- One of two ends that clamp a stack of ring magnets and steel yokes, 9.4 mm across, into a piston for a 10 mm bore.
- Datum: the face against the stack, positive outward.
- Centre: an M3 stud stands out 3.75 mm from the stack.
- Guide band: 8.15 mm bore, 2.4 mm long, slipped on from the stack's side.
- Seal: a U-cup for 10 x 7 mm, 2 mm long.
- Rubber bumper: 4.2 mm bore, 1.5 mm thick, its outer face at 8.25 mm. It must stay on without glue.
- Past the bumper, a 6 mm socket, 5 mm deep, is free at the end of the stroke.
- Thrust up to 55 N in use, 82 N at proof. The stack's field must not be drawn off.
- Unlubricated air, -10 to 60 °C. 20,000 a year.

The field must stay in the stack, so the metal has to be non-magnetic, and nearly all the features are round. That points to C360 brass, turned from bar and nickel plated.

From the stack outward there is an 8.1 mm seat, 2.6 mm long, which leaves the band 0.2 mm of end play against a shoulder. The body is 9.5 mm, 0.25 mm clear of the bore all round, so only band and seal touch. The seal's groove is 7 mm in diameter and 2.4 mm wide.

The M3 thread is 4.5 mm deep for a stud of 3.75 mm, so the end clamps the stack before the stud bottoms. The groove still leaves 2 mm of brass around the thread.

A 4.2 mm neck carries the bumper and a 5 mm knob keeps it on. The knob is 1.2 mm long and enters the free socket. An 0.8 mm slot across it takes a screwdriver for tightening.

CAD program (FreeCAD, mm):

```python
"""Piston end. Origin: the face that clamps the stack."""

import math
import FreeCAD as App
import Part
from FreeCAD import Vector

STROKE = 50
TRAVEL = STROKE + 0.2  # between the bumpers: the stroke is 50 +1/0
LENGTH = 76 + STROKE
BORE = 10
M3 = (3, 0.5)
DRILL_ANGLE = 140
COVER_L = 17.5
INNER_X = LENGTH / 2 - COVER_L  # the covers' inner faces
MOUTH = 0.3  # lead-in chamfer of bores and threads
SPIGOT_OUT = 2.4
MAGNETS, MAGNET_T, YOKE_T = 4, 3, 1.5
STACK_L = MAGNETS * MAGNET_T + (MAGNETS + 1) * YOKE_T
PISTON_L = 2 * (INNER_X - SPIGOT_OUT) - TRAVEL  # over the bumpers
BUMPER_T = 1.5
END_D, END_L = 9.5, (PISTON_L - STACK_L) / 2 - BUMPER_T
END_THREAD_DEPTH, END_DRILL_DEPTH = 4.5, 5.3
BAND_SEAT_D = 8.1
BAND_L = 2.6
SEAL_Z, SEAL_GROOVE_D, SEAL_GROOVE_W = 4.6, 7, 2.4
NECK_D, KNOB_D, KNOB_L, SLOT_W, SLOT_DEPTH = 4.2, 5, 1.2, 0.8, 0.8


def tap_drill(thread):
    return round(thread[0] - thread[1], 2)


def drill_point(d):
    return d / 2 / math.tan(math.radians(DRILL_ANGLE / 2))


def half_section(points):
    """Half of a round piece's section, from (diameter, z) points."""
    corners = [Vector(d / 2, 0, z) for d, z in points]
    return Part.Face(Part.makePolygon(corners + corners[:1]))


def tapping(thread, depth, drill_depth):
    """The room of a chamfered, tapped hole from z = 0 down."""
    d, core = thread[0], tap_drill(thread)
    section = half_section([(0, 0), (d + 2 * MOUTH, 0), (d, -MOUTH), (d, -depth), (core, -depth),
                            (core, -drill_depth), (0, -drill_depth - drill_point(core))])
    return section.revolve(Vector(0, 0, 0), Vector(0, 0, 1), 360)


def plain_ring(outside, bore, thickness):
    return Part.makeCylinder(outside / 2, thickness).cut(Part.makeCylinder(bore / 2, thickness))


knob_z = END_L + BUMPER_T
tip_z = knob_z + KNOB_L
end = half_section([(0, 0), (BAND_SEAT_D - 2 * MOUTH, 0), (BAND_SEAT_D, MOUTH), (BAND_SEAT_D, BAND_L), (END_D, BAND_L),
                    (END_D, END_L - MOUTH), (END_D - 2 * MOUTH, END_L), (NECK_D, END_L), (NECK_D, knob_z),
                    (KNOB_D, knob_z), (KNOB_D, tip_z - MOUTH), (KNOB_D - 2 * MOUTH, tip_z), (0, tip_z)])
end = end.revolve(Vector(0, 0, 0), Vector(0, 0, 1), 360)
end = end.cut(plain_ring(BORE, SEAL_GROOVE_D, SEAL_GROOVE_W).translated(Vector(0, 0, SEAL_Z - SEAL_GROOVE_W / 2)))
end = end.cut(tapping(M3, END_THREAD_DEPTH, END_DRILL_DEPTH).rotated(Vector(0, 0, 0), Vector(1, 0, 0), 180))
# screwdriver slot
end = end.cut(Part.makeBox(END_D, SLOT_W, SLOT_DEPTH, Vector(-END_D / 2, -SLOT_W / 2, tip_z - SLOT_DEPTH)))

result = end
Part.show(result)
```
